We need a front end for the skid tubes of a small underwater vehicle, so that they slide over nets and rocks without catching. Take the tube's front end face as datum. The tube is 30 mm outside and 24 inside. A steel ballast peg, 19.3 across, lies in it and reaches 6 mm forward of the datum; 19 mm behind the datum it steps up to 23. An M3 screw enters through the tube's upper wall, 12 mm behind the datum, and threads into the peg, drawing it upward. That screw is already there for other reasons, and we'd like no second one. The vehicle weighs 4.6 kg and may be dropped 0.5 m, so up to 23 J can land on one nose. Fresh and sea water, sunlight. 80 a year.

The nose must close the tube smoothly, make room for the peg and share its screw. I turn it from black acetal bar, which slides well and doesn't corrode; white acetal would turn brittle much sooner in sunlight. The outside is a half ball of 30 mm, as wide as the tube.

Behind it a 23.7 mm spigot enters the 24 bore for 18 mm, ending 1 mm short of the peg's step. A 20 mm bore clears the peg and stops 7 mm ahead of the datum, 1 mm beyond the peg's end. That leaves a spigot wall of 1.85 mm, with a 3.4 mm hole through one side for the screw. As the screw draws up the peg, the peg pulls the nose against the tube.

A knock from ahead passes through the shoulder, not the screw: the ring from 24 to 30 mm has 254 mm². Whether it survives 23 J is to be tested.

CAD program (CadQuery, mm):

```python
"""Skid nose."""

import math
import cadquery as cq

CLEAR = {2: 2.4, 3: 3.4, 4: 4.5, 6: 6.6}  # clearance holes
LEAD_IN = 0.8
SKID_D = 30
PLUG_D = 23.7
NOSE_PLUG_L = 18
PIVOT_AT = 12
NOSE_BORE = 20
NOSE_FLOOR = -7


def skid_plug(length):
    r = SKID_D / 2
    mid = r * math.sqrt(0.5)
    return (
        cq.Workplane("XZ")
        .moveTo(0, -r)
        .threePointArc((mid, -mid), (r, 0))
        .lineTo(PLUG_D / 2, 0)
        .lineTo(PLUG_D / 2, length)
        .lineTo(0, length)
        .close()
        .revolve(360, (0, 0), (0, 1))
        .faces(">Z")
        .edges()
        .chamfer(LEAD_IN)
    )


nose = (
    skid_plug(NOSE_PLUG_L)
    .copyWorkplane(cq.Workplane("XY", origin=(0, 0, NOSE_PLUG_L)))
    .circle(NOSE_BORE / 2)
    .cutBlind(NOSE_FLOOR - NOSE_PLUG_L)
    .copyWorkplane(cq.Workplane("YZ", origin=(PLUG_D / 2, 0, PIVOT_AT)))
    .circle(CLEAR[3] / 2)
    .cutBlind(-PLUG_D / 4)
)

result = nose
```
